A robot's shoulder turns 450°, more than one fixed pin can limit. A loose ring between arm and column is to be the hard stop at both ends. Depths count from the arm's underside.

- Arm: 140 mm across at this joint. A 5 mm pin hangs 3.2 mm down, at radius 52 mm.
- Column: a hardened 6 mm pin at radius 64 mm, its top 7.5 mm deep. At mid-travel the two pins stand opposite each other.
- Reducer between them: a round body of 90 mm, and a flange of 115 mm whose upper face is 12 mm deep. Eight screw heads, 7 mm across and 4 mm high, stand on the flange on a 102 mm circle.
- Load: the drive's 22 N·m, briefly 55 N·m, met at slow teaching speed.
- Clean chamber: no grease, no metal rubbing on metal, no static charge.
- 60 a year.

One turn and a quarter needs two stops in series. The arm's pin runs in a long groove in the ring's top, 171° each way. At its end it takes the ring along, until a short groove underneath, 55° each way, meets the column's pin. Together that is 2 × (171 + 55) = 452°, just over the 450° asked for.

PEEK ESD slides dry and carries charge away. At the arm's pin, 55 N·m / 52 mm = 1,058 N presses on 5 × 3 mm, or 71 MPa, less than the roughly 100 MPa that PEEK bears.

- **Bore, 90.2 mm:** the ring turns on the reducer's body.
- **Thickness, 11.8 mm:** it fills the gap but for 0.2 mm, so it stays free.
- **Recess below, 111 mm across and 5 mm deep:** it clears the screw heads by 1 mm and leaves a narrow rim to slide on the flange.
- **Between the long groove's ends:** about 11 mm of solid material takes the push.

It is milled from plate in two set-ups, the long groove's side first.

CAD program (CadQuery, mm):

```python
"""Shoulder stop ring. z = 0 is the arm's underside."""

import math
import cadquery as cq

# The reducer, a hollow strain wave unit, output up. Its sizes count from its flange's seat, 21 below the arm's underside.
FLANGE = (115, 9, 102, 8, 4)  # diameter, thickness, bolt circle, screws, thread
BODY = (90, 27.5)  # diameter, depth
OUTPUT = (76, 21, 57, 8, 4)  # diameter, height, bolt circle, screws, thread
UPPER_ARM = (70, 56)

# The hard stop of an arm joint: a pin under the link runs in the groove of a ring.
# Where the joint makes more than a turn, the pin takes the ring along until that meets a stop of its own.
STOP_PIN, STOP_PIN_OUT, GROOVE_SWEEP, RING_PLAY = (5, 14), 3.2, 171, 0.2
d, deep = 2 * UPPER_ARM[0], OUTPUT[1] - FLANGE[1]  # diameter, depth of its seat under the link
track = 52  # the pin's radius
swing = 55  # of the ring, each way
HEAD_PIN, HEAD_PIN_AT, HEAD_PIN_GROOVE = (6, 24), (0, 64, -10.5), 5


def polar(radius, angle, center=(0, 0)):
    a = math.radians(angle)
    return (center[0] + radius * math.cos(a), center[1] + radius * math.sin(a))


def disc(d, span):
    return cq.Workplane("XY", origin=(0, 0, span[0])).circle(d / 2).extrude(span[1] - span[0])


def pin_groove(track, pin, middle, sweep, span):
    r = (pin + RING_PLAY) / 2
    start, end = middle - sweep, middle + sweep
    return (
        cq.Workplane("XY", origin=(0, 0, span[0]))
        .moveTo(*polar(track - r, start))
        .threePointArc(polar(track - r, middle), polar(track - r, end))
        .threePointArc(polar(r, end + 90, polar(track, end)), polar(track + r, end))
        .threePointArc(polar(track + r, middle), polar(track + r, start))
        .threePointArc(polar(r, start - 90, polar(track, start)), polar(track - r, start))
        .close()
        .extrude(span[1] - span[0])
    )


stop = (
    disc(d, (-deep, -RING_PLAY))
    .cut(disc(FLANGE[0] - 4, (-deep, HEAD_PIN_GROOVE - deep)))  # clears the reducer's screws
    .cut(pin_groove(HEAD_PIN_AT[1], HEAD_PIN[0], 0, swing, (-deep, HEAD_PIN_GROOVE - deep)))
    .cut(disc(BODY[0] + RING_PLAY, (-deep, 0)))
    .cut(pin_groove(track, STOP_PIN[0], 180, GROOVE_SWEEP, (-STOP_PIN_OUT - RING_PLAY, 0)))
)

result = stop
```
